- The part holds the lift gearmotor of a warehouse robot ahead of the frame's front wall.
- Datum: the wall's outer face and the base plate's top. Both are weldable steel; the wall is 132 mm high.
- Gearmotor: axis 66.7 mm ahead of the wall and 124 mm up, parallel to both. It has a 110 mm pilot, a 120 mm square flange and four M8 threads on a 145 mm circle, at 45°.
- Load: a rod pulls the crank toward the wall with 6.7 kN, 60 mm out from the gearmotor's flange face, for a million lifts.
- Above, a plastic deck must be backed against hands pressing it down. Its underside is 191.6 mm up at the wall and falls to 190 mm at 130 mm ahead.
- Behind the deck's edge a sheet-metal skirt rises and sinks with the lift. Its face is 3 mm behind the wall's outer face, and its lower edge comes down to 142 mm.
- An aerial lead crosses below the gearmotor.
- Room: a bracket's foot starts 133 mm ahead of the wall.
- 1,000 a year, indoors.

The rod pulls to one side of the plate, so sideways bending decides the thickness. From the middle of a 15 mm plate the rod is 52 mm away: 6.7 kN × 52 mm = 350 N m. Where the plate meets the wall it is 132 mm high, and 350,000 / (132 × 15² / 6) = 71 MPa. S235 bears that easily; the weld's life over a million lifts is to be tested.

One flat piece, laser cut and drilled, is welded to the wall and the base plate. The pilot hole is 110.4 mm and the four screw holes 9 mm, which lets the gearmotor seat without forcing. The front edge stands 63 mm ahead of the axis and clears the bracket's foot by 3 mm.

The top rises to 191 mm beside the wall, just under the deck, so that the deck lands on steel when pressed. Above the wall the rear edge steps 3 mm ahead, which keeps it 6 mm from the skirt. A 64 by 36 mm window with round corners lets the lead through.

The part in CadQuery (millimetres):

```python
"""Motor plate. Carries the lift gearmotor; its top backs the deck.

The wall's outer face is at x = -260, with ahead toward -x, and the base plate's top at y = 31. The gearmotor seats on the face at z = 0.
"""

from math import cos, radians, sin, sqrt, tan
import cadquery as cq


def ring(diameter, count, start=0):
    """Points on a bolt circle."""
    return [polar(diameter / 2, start + k * 360 / count) for k in range(count)]


def polar(radius, angle):
    return radius * cos(radians(angle)), radius * sin(radians(angle))


def about(centre, points):
    return [(centre[0] + x, centre[1] + y) for x, y in points]


NOSE = 465
WALL = 3.5
DECK_Z = 224
DECK_RISE = 0.6  # degrees, from the robot's nose up toward its middle
CLEARANCE = 25
BASE_T = 6
HEAVY_T = 15
FLOOR = CLEARANCE + BASE_T
BOX_Y = 260
CROSS_TOP = 163
ARM = 60
SWING = 30
THROW = 30
LIFT_ARM, PULL_ARM = polar(ARM, -SWING), polar(ARM, 90 - SWING)
LUG_Y = 140
SHAFT_Z = 112
SHAFT_YS = (-LUG_Y - LIFT_ARM[0], LUG_Y - LIFT_ARM[0])
CON_ROD = 135
PULL_PIN_Z = SHAFT_Z + PULL_ARM[1]
CRANK_Z = 155
CRANK_Y = SHAFT_YS[0] + PULL_ARM[0] - sqrt((CON_ROD + THROW) ** 2 - (PULL_PIN_Z - CRANK_Z) ** 2)  # lowered, the crank is at dead centre
LIFT_PILOT = 110
LIFT_BOLTS = ring(145, 4, 45)


def ceiling(y):
    """Height of the deck's underside, that far from the robot's middle."""
    return DECK_Z - WALL + (NOSE - abs(y)) * tan(radians(DECK_RISE))


plate = (
    cq.Workplane("XY")
    .polyline([
        (CRANK_Y - 63, FLOOR),
        (-BOX_Y, FLOOR),
        (-BOX_Y, CROSS_TOP),
        (-BOX_Y - 3, CROSS_TOP + 8),
        (-BOX_Y - 3, int(ceiling(BOX_Y))),
        (CRANK_Y - 63, CRANK_Z + 63),
    ])
    .close()
    .extrude(HEAVY_T)
    .edges("|Z")
    .fillet(4)
    .faces(">Z")
    .workplane(origin=(0, 0, 0))
    .pushPoints([(CRANK_Y, CRANK_Z)])
    .hole(LIFT_PILOT + 0.4)
    .pushPoints(about((CRANK_Y, CRANK_Z), LIFT_BOLTS))
    .hole(9)
    # window, 64 x 36 with 14 mm corners
    .pushPoints([(CRANK_Y, 65)])
    .rect(64 - 2 * 14, 36 - 2 * 14)
    .offset2D(14)
    .cutBlind(-HEAVY_T)
)

result = plate
```
